This part holds the axle of a robot's idler wheel square to the hull and lets it move to tension the track. It lies against the inside of the 1.5 mm side wall. With the axle as datum, the axle's M8 stud comes in through the wall and reaches 25 mm inward, which must also hold a 1.6 mm washer and a nut 9.2 mm high. Two M4 screws through the wall, 72 mm ahead of the axle at heights of -4 and +10 mm, lock the setting. An M4 x 20 screw from the rear wall, whose inner face is 23 mm behind, pulls it back; it lies 11.5 mm up and 6 mm in from the side wall, and its tip stands 5.3 mm behind the axle. Travel is 4 mm rearward and 12 forward. The floor is 17 mm below. Sills pull the wheel forward with 900 N, 26.5 mm outside the side wall's inner face. We build 400 a year.

The pull twists the axle with 900 x 26.5, about 24 N m, and the part must carry that along the wall to the locking screws. A plain bar does it: 6061-T6, 97 x 30 x 12 mm, sawn from flat stock, drilled and tapped in a jig.

The bar pivots on its rear end, 89 mm from the locking screws, so these hold about 270 N between them. Taken about the bar's own middle the moment is 29 N m, and beside the 8.5 mm axle hole it gives some 57 MPa, well below the alloy's yield.

Thickness 12 puts the rear screw in the middle of the bar and leaves length on the axle for washer and nut. The bar ends 17 mm behind the axle, 6 mm from the rear wall, so 2 mm remain at full take-up. The screw then enters 15.7 mm, and the thread is 17.5 deep. The underside is 12 mm below the axle, clear of the floor.

The part in CadQuery (millimetres):

```python
"""Idler slider. Holds an idler's axle square, and slides on the inside of the wall; x points rearward from the axle, y up.
The tension screw draws it back, and two screws at its front end then clamp it to the wall."""

import cadquery as cq

ENDS = (-1, 1)  # lower, upper
M4 = 4
M8_CLEAR = 8.5
M4_CORE = 3.3
CLAMP_PLATE_SPAN = 14
CLAMP_PLATE_RISE = 3
CLAMP_PLATE_HEIGHTS = [CLAMP_PLATE_RISE + end * CLAMP_PLATE_SPAN / 2 for end in ENDS]  # of the screws, above the axle
SLIDER_T, SLIDER_H, SLIDER_AHEAD, SLIDER_BEHIND, SLIDER_REACH = 12, 30, 80, 17, 72
TENSION_SCREW_RISE = 11.5
TENSION_TAP_DEPTH = 17.5
TENSION_DRILL_DEPTH = 20
SLIDER_SCREWS = [(-SLIDER_REACH, z) for z in CLAMP_PLATE_HEIGHTS]

slider = (
    cq.Workplane("XY", origin=((SLIDER_BEHIND - SLIDER_AHEAD) / 2, CLAMP_PLATE_RISE, 0))
    .box(SLIDER_AHEAD + SLIDER_BEHIND, SLIDER_H, SLIDER_T)
    .faces(">Z")
    .workplane(origin=(0, 0, 0))
    .hole(M8_CLEAR)
    .pushPoints(SLIDER_SCREWS)
    .hole(M4)
)

rear = cq.Workplane("YZ", origin=(SLIDER_BEHIND, TENSION_SCREW_RISE, 0))
slider = slider.cut(rear.circle(M4 / 2).extrude(-TENSION_TAP_DEPTH))
slider = slider.cut(rear.circle(M4_CORE / 2).extrude(-TENSION_DRILL_DEPTH))

result = slider
```
